- Job: hold one fixing screw of a vehicle's removable end cover, which weighs about 40 kg and hangs on four such points. Someone may lean on it with 800 N.
- Datum: the axis of that M6 screw, which runs across the vehicle.
- The frame's end plate, 8 mm steel, has its face 11 mm behind the axis. Its outer edge lies 10 mm inside the cover's sheet at the upper points, and 8 mm at the lower ones.
- At the upper points a steel cross bar, 10 x 30 mm, starts 20 mm ahead of the axis. Its top is 27 mm above the axis, and it needs support.
- The cover is 3 mm sheet, with packing behind it, 5 mm as drawn. Once it is on, nobody can reach the back of the fixing.
- Indoor use, painted frame. 320 a year.

With the back out of reach, the thread has to be in the piece itself. I make it 12 mm thick, which gives an M6 screw two diameters of thread without a nut. Strength doesn't decide anything: 800 N at 11 mm from the weld gives about 12 MPa across a 54 x 9 mm section at the lower points, and about 20 MPa at the upper points, where only 7 mm of the 12 mm thickness meets the end plate, so S235 will do.

The shape is a plain rectangle, 31 x 54 mm, laser cut. It runs from the end plate to the cross bar, 11 mm behind the screw and 20 mm ahead of it. It reaches 27 mm above the axis, level with the bar's top, and as far below, so it can't be welded in upside down. The thread is drilled and tapped in a jig after welding, so that its place doesn't depend on how the weld pulls.

CAD program (OpenSCAD, mm):

```openscad
// Nose tab. It stands out from the frame's end plate, set in from the cover's sheet, and takes a screw of the cover at the origin. x runs ahead, y up, and z outward along the screw.

$fn = 96;

end_frame_x = 2170;
screw_rows_z = [250, 533];  // heights of the lower and the upper screws
screw_offset = 15;  // the screw from the middle of the end plate
end_bar_x = 2205;
nose_tab_t = 12;
frame_top = 560;
plate = 8;
frame_x = end_frame_x - plate / 2;
nose_screw_x = end_frame_x + screw_offset;
eps = 0.01;

// A rectangle between limits.
module panel(x0, x1, y0, y1) {
    translate([x0, y0])
        square([x1 - x0, y1 - y0]);
}

half = frame_top - screw_rows_z[1];

difference() {
    linear_extrude(nose_tab_t)
        panel(frame_x + plate - nose_screw_x, end_bar_x - nose_screw_x, -half, half);
    translate([0, 0, -eps])
        cylinder(d = 6, h = nose_tab_t + 2 * eps);  // M6
}
```
